The upper back of a shop robot needs a cover through which a depth camera watches the floor close behind. 200 a year, no large moulds.

Datum: the floor under the robot's centre; y to the rear, z up.

- Panel below: top edge at z 640, 456 mm wide, its back at y 255. Continue its surface.
- Hood in front: its roof reaches back to y 215 between x -179 and 157, at about z 870; on the right flank it ends at y 147. On the left the column's skin ends at y 120. Leave 1 mm gaps.
- Camera: optics 49 mm across, at y 219, z 820, looking 30 degrees below level.
- Two bonded rails carry the cover, at z 650 and z 838.
- People will take hold of any edge and heave up with 300 N.

The camera sits inside the back and has to look steeply down, which a plain wall would block. So the wall steps in: a recess starts from nothing at the waist and grows to about 25 mm deep at the top. The camera looks out through a slot in the recess's roof, 57 × 15 mm as seen from behind, 4 mm wider than its optics at each side.

The cover is formed from ABS sheet, trimmed on a router, with a 3 mm wall. It leaves the tool rearward, so the recess's sides and roof flare out at 45 degrees. Its rim is rounded to 8 mm, which also spares the hand that pulls there.

That roof invites the 300 N heave. It lies just below the upper rail, so the force has a short way through the skin. Whether skin and bond hold is to be tested.

The router cuts the roof's edge to follow the hood's tongue, with rounded corners.

The part in CadQuery (millimetres):

```python
"""Rear cover."""

import math
import cadquery as cq

WALL = 3
SEAM = 1
WAIST_Z, HOOD_Z = 639, 641
SIDE_R, REAR_R, WIDEST_Y = 3800, 2200, 30  # crowns of the flanks and the back in plan
UPPER_ROWS = [(620, 231, -287, 690, 257, 0, 90), (790, 213, -249, 690, 244, 0, 80), (960, 190, -184, 720, 228, 0, 68)]
ROOF_Z, ROOF_FALL, ROOF_R, HOOD_EDGE_R = 912, 9.5, 5000, 24
REAR_SEAM_Y = 148
TONGUE_X, TONGUE_Y, TONGUE_R = (-180, 158), 216, 42  # the hood's roof reaches back into the rear cover
HANDLE_Y, HANDLE_Z, HANDLE_LEAN, HANDLE_H, HANDLE_HALF = 258, 640, 14, 164, (122, 90)  # recess in the rear cover
HANDLE_SLOT, HANDLE_SLOT_Z, HANDLE_RIM_R = (57, 15), 814, 8
MAST_HALF = 120
MAST_GAP_Y = MAST_HALF + SEAM  # the body's covers end here

LEAN = math.radians(HANDLE_LEAN)
HANDLE = cq.Plane(origin=(0, HANDLE_Y, HANDLE_Z), xDir=(-1, 0, 0), normal=(0, math.cos(LEAN), math.sin(LEAN))).location


def block(x, y, z):
    return cq.Workplane().box(x[1] - x[0], y[1] - y[0], z[1] - z[0], centered=False).translate((x[0], y[0], z[0]))


ALL = (-400, 400)


def plan(row, t=0, slopes=(0, 0, 0)):
    z, half, front, crown_r, rear, _, rear_corner = row
    side_t, front_t, rear_t = (t * math.hypot(1, s) for s in slopes)
    sketch = (
        cq.Sketch()
        .push([(0, front + crown_r)])
        .circle(crown_r - front_t)
        .push([(0, rear - REAR_R)])
        .circle(REAR_R - rear_t, mode="i")
    )
    for side in (1, -1):
        # turned so that the circle's seam stays clear of the flank
        seat = cq.Location((side * (half - SIDE_R), WIDEST_Y, 0), (0, 0, 1), 90)
        sketch = sketch.push([seat]).circle(SIDE_R - side_t, mode="i")
    sketch = sketch.reset().vertices(">Y").fillet(rear_corner - t).reset()
    return sketch.moved(cq.Location((0, 0, z)))


def plans(rows, t):
    near = zip(rows[:1] + rows, rows[1:] + rows[-1:])
    return [plan(row, t, [(b[i] - a[i]) / (b[0] - a[0]) for i in (1, 2, 4)]) for row, (a, b) in zip(rows, near)]


def upper_body(t):
    """The rear half of the upper body."""
    fall = math.radians(ROOF_FALL)
    roof = (
        cq.Workplane("YZ")
        .center(-ROOF_R * math.sin(fall), ROOF_Z - ROOF_R * math.cos(fall))
        .circle(ROOF_R - t)
        .extrude(ALL[1], both=True)
    )
    return (
        cq.Workplane()
        .placeSketch(*plans(UPPER_ROWS, t))
        .loft()
        .intersect(roof)
        .intersect(block(ALL, (0, 400), (0, 1000)))
        .faces(">Z")
        .edges("not(<Y)")
        .fillet(HOOD_EDGE_R - t)
    )


def handle_floor(grow):
    """The outline of the recess, grown evenly on all sides."""
    low, high = HANDLE_HALF
    slope = (low + 8 - high) / (HANDLE_H + 40)
    bottom, top = -40 - grow, HANDLE_H + grow
    wide, narrow = (low + 8 - slope * (y + 40) + grow * math.hypot(1, slope) for y in (bottom, top))
    corners = [(-wide, bottom), (wide, bottom), (narrow, top), (-narrow, top), (-wide, bottom)]
    return cq.Sketch().polygon(corners).vertices().fillet(20 + grow).reset()


def handle_body(t):
    """The upper body with the recess in its back, through which the rear sensor looks down."""
    floors = [handle_floor(depth + t * math.sqrt(2)).moved(cq.Location((0, 0, depth))) for depth in (-t, 45)]
    recess = (
        cq.Workplane()
        .placeSketch(*floors)
        .loft(ruled=True)
        .faces("<Z")
        .edges()
        .fillet(5 + t)
        .val()
        .moved(HANDLE)
    )
    upper = upper_body(t)
    skin = upper.shells().val()

    def on_rim(edge):
        middle = cq.Vertex.makeVertex(*edge.positionAt(0.5).toTuple())
        return middle.distance(recess) < 0.01 and middle.distance(skin) < 0.01

    return upper.cut(recess).edges().filter(on_rim).fillet(HANDLE_RIM_R - t)


def before_rear_cover():
    """The room of the hood, whose seam runs from the right flank to the mast."""
    right, left = TONGUE_X
    return (
        cq.Workplane(origin=(0, 0, WAIST_Z))
        .polyline([(-300, REAR_SEAM_Y), (right, REAR_SEAM_Y), (right, TONGUE_Y), (left, TONGUE_Y), (left, 50), (-300, 50)])
        .close()
        .extrude(600)
        .edges(cq.selectors.NearestToPointSelector((right, REAR_SEAM_Y, WAIST_Z + 300)))
        .fillet(8)
        .edges("|Z and >Y")
        .fillet(TONGUE_R)
    )


def handle_slot():
    return (
        cq.Workplane("XZ", origin=(0, 0, HANDLE_SLOT_Z))
        .rect(*HANDLE_SLOT)
        .extrude(-600)
        .edges("|Y")
        .fillet(3.5)
    )


result = (
    handle_body(0)
    .intersect(block(ALL, (MAST_GAP_Y, 400), (HOOD_Z, 1000)))
    .cut(handle_body(WALL))
    .cut(handle_slot())
    .cut(before_rear_cover())
)
```
